Two long blocks tie the rear axle's carrier to the motor base of a toy car and carry its tail. Each covers one row of six cells on a 16 mm grid and is one 8 mm plate high. Numbered from the front, studs 9.8 mm across and 4 mm high enter from below: 1 and 2 from the base, 3 and 4 from the carrier, 5 and 6 from a tail block that hangs free. The carrier also plugs forward into the base's rear wall with two studs of the same size, 24 mm below the deck that the long blocks sit on. On top a windscreen plugs onto place 1, a small round plate onto 2 and a curved fin onto 3 to 6. The 350 g car may be lifted by its tail, and a child takes it apart by hand; 200,000 pieces a year.

Spanning the joint with one piece is what keeps base and carrier in line, since each gives it only two studs. It is moulded in ABS, in a two-plate mould parted at the rim.

The outline is 95.8 x 15.8 mm with round ends, 0.1 mm inside the grid all round. Walls and top are 1.5 mm, and the walls lean half a degree.

A single row has no place for a large tube between four studs. Five small ones, about 6.5 mm across and hollow, stand between neighbouring studs instead, with 1 mm ribs on the side walls and at both ends. Together they seat each stud with 0.04 mm of interference. Ribs and tubes stop 0.3 mm short of the rim, so the rim alone rests on the blocks below.

Only friction holds each long block down on its studs, so it lifts off by hand without breaking anything. A straight pull on the carrier doesn't part the joint: the upright studs lock it along the car, and the carrier's own two in the base's wall lock it up and down. Both long blocks come off first, then the carrier slides out to the rear.

The model, in FreeCAD:

```python
"""Rail."""

import FreeCAD as App
import Part
from FreeCAD import Vector
from math import radians, tan

PITCH = 16
PLATE = PITCH / 2
PLAY = 0.1  # each side of a block stands this far inside its grid line
WALL = 1.5
DRAFT = 0.5
SLOPE = tan(radians(DRAFT))
PIN_SLOPE = tan(radians(0.8))  # draft of bosses, tubes and core pins
EDGE = 0.7
INSIDE_R = 0.5  # between wall and top
STUD_D = 9.8
STUD_BORE = 8
STUD_H = 4
STUD_HOLE = 4.2  # through the floor of each stud of a brick or plate
STUD_LAND = 2.8  # parallel up to here, then a lead-in
GRIP = 0.04  # a stud is this much wider than its seat; block moulds are tuned to 0.02 in trials
SEAT_H = 4.1
RIB = 1.0
RIB_LIFT = 0.3  # ribs and tubes end above the rim
RIB_TRIM = 0.15  # depth of the stud's seat in a rib or tube


def grid(nx, ny, x=0, y=0):
    """The middles of nx by ny grid cells about (x, y)."""
    return [(x + (i - (nx - 1) / 2) * PITCH, y + (j - (ny - 1) / 2) * PITCH) for i in range(nx) for j in range(ny)]


def plan(nx, inset=0, z=0):
    """Outline of a block, with corners round about the corner studs."""
    radius = PITCH / 2 - PLAY - inset
    end = (nx - 1) * PITCH / 2
    return Part.Wire([
        Part.LineSegment(Vector(-end, -radius, z), Vector(end, -radius, z)).toShape(),
        Part.Arc(Vector(end, -radius, z), Vector(end + radius, 0, z), Vector(end, radius, z)).toShape(),
        Part.LineSegment(Vector(end, radius, z), Vector(-end, radius, z)).toShape(),
        Part.Arc(Vector(-end, radius, z), Vector(-end - radius, 0, z), Vector(-end, -radius, z)).toShape(),
    ])


def drafted_block(nx, inset, height, radius):
    """A drafted block on z = 0, with its top edges rounded."""
    block = Part.makeLoft([plan(nx, inset), plan(nx, inset + height * SLOPE, height)], True, True)
    return block.makeFillet(radius, [e for e in block.Edges if e.CenterOfMass.z > height - 0.01])


def turned(points):
    """A solid of revolution about Z from (radius, z) points."""
    corners = [Vector(r, 0, z) for r, z in points]
    face = Part.Face(Part.makePolygon(corners + corners[:1]))
    return face.revolve(Vector(0, 0, 0), Vector(0, 0, 1), 360)


def panel(x0, x1, y0, y1, z):
    return Part.makePolygon([Vector(x0, y0, z), Vector(x1, y0, z), Vector(x1, y1, z), Vector(x0, y1, z), Vector(x0, y0, z)])


def post(radius, height, at):
    """A drafted round boss or core pin standing at a point, with that radius at its tip; it hangs down if height is negative."""
    return Part.makeCone(radius + abs(height) * PIN_SLOPE, radius, abs(height), at, Vector(0, 0, height))


def stud(root=0.25):
    part = turned([
        (STUD_BORE / 2 - 0.08, 0),
        (STUD_D / 2 + root, 0),
        (STUD_D / 2, root),
        (STUD_D / 2, STUD_LAND),
        (STUD_D / 2 - 0.05, STUD_H),
        (STUD_BORE / 2, STUD_H),
    ])
    return part.makeFillet(0.3, [e for e in part.Edges if e.CenterOfMass.z > STUD_H - 0.01])


def seat():
    """The room of one stud, with a lead-in."""
    radius = (STUD_D - GRIP) / 2
    return turned([(0, 0), (radius + 0.35, 0), (radius, 0.7), (radius, SEAT_H), (0, SEAT_H)])


def grip_ribs(cells, depth):
    """Ribs on the walls, which hold the studs of the block below."""
    tall = depth - RIB_LIFT
    grow, near = tall * SLOPE, STUD_D / 2 - RIB_TRIM
    ways = [(PITCH, 0), (0, PITCH), (-PITCH, 0), (0, -PITCH)]
    rib = Part.makeLoft([
        panel(near, PITCH / 2 - grow, -RIB / 2, RIB / 2, RIB_LIFT),
        panel(near - grow, PITCH / 2, -RIB / 2 - grow, RIB / 2 + grow, depth),
    ], True, True)
    return [
        rib.rotated(Vector(0, 0, 0), Vector(0, 0, 1), 90 * k).translated(Vector(x, y, 0))
        for x, y in cells for k, (u, v) in enumerate(ways) if (x + u, y + v) not in cells
    ]


def grip_tubes(cells, depth):
    """Tubes between the studs of the block below, which press them against the ribs."""
    tall, near = depth - RIB_LIFT, STUD_D / 2 - RIB_TRIM
    radius = PITCH / 2 - near
    tubes = []
    for x, y in cells:
        if (x + PITCH, y) in cells:
            tube = post(radius, -tall, Vector(x + PITCH / 2, y, depth))
            bore = post(radius - RIB - RIB_TRIM - depth * PIN_SLOPE, depth + 0.1, Vector(x + PITCH / 2, y, 0))
            tubes.append(tube.cut(bore))
    return tubes


def underside(room, cells, depth):
    """What the core forms in a block: its room, less ribs and tubes, with a seat for each stud."""
    part = room.cut(grip_tubes(cells, depth))
    part = part.cut(grip_ribs(cells, depth))
    return part.fuse([seat().translated(Vector(x, y, 0)) for x, y in cells]).removeSplitter()


nx = 6
ny = 1
height = PLATE
cells = grid(nx, ny)

room = drafted_block(nx, WALL, height - WALL, INSIDE_R)
part = drafted_block(nx, 0, height, EDGE)
part = part.cut(underside(room, cells, height))
part = part.fuse([stud().translated(Vector(x, y, height)) for x, y in cells]).removeSplitter()
part = part.cut([Part.makeCylinder(STUD_HOLE / 2, WALL, Vector(x, y, height - WALL)) for x, y in cells])

result = part.removeSplitter()
Part.show(result)
```
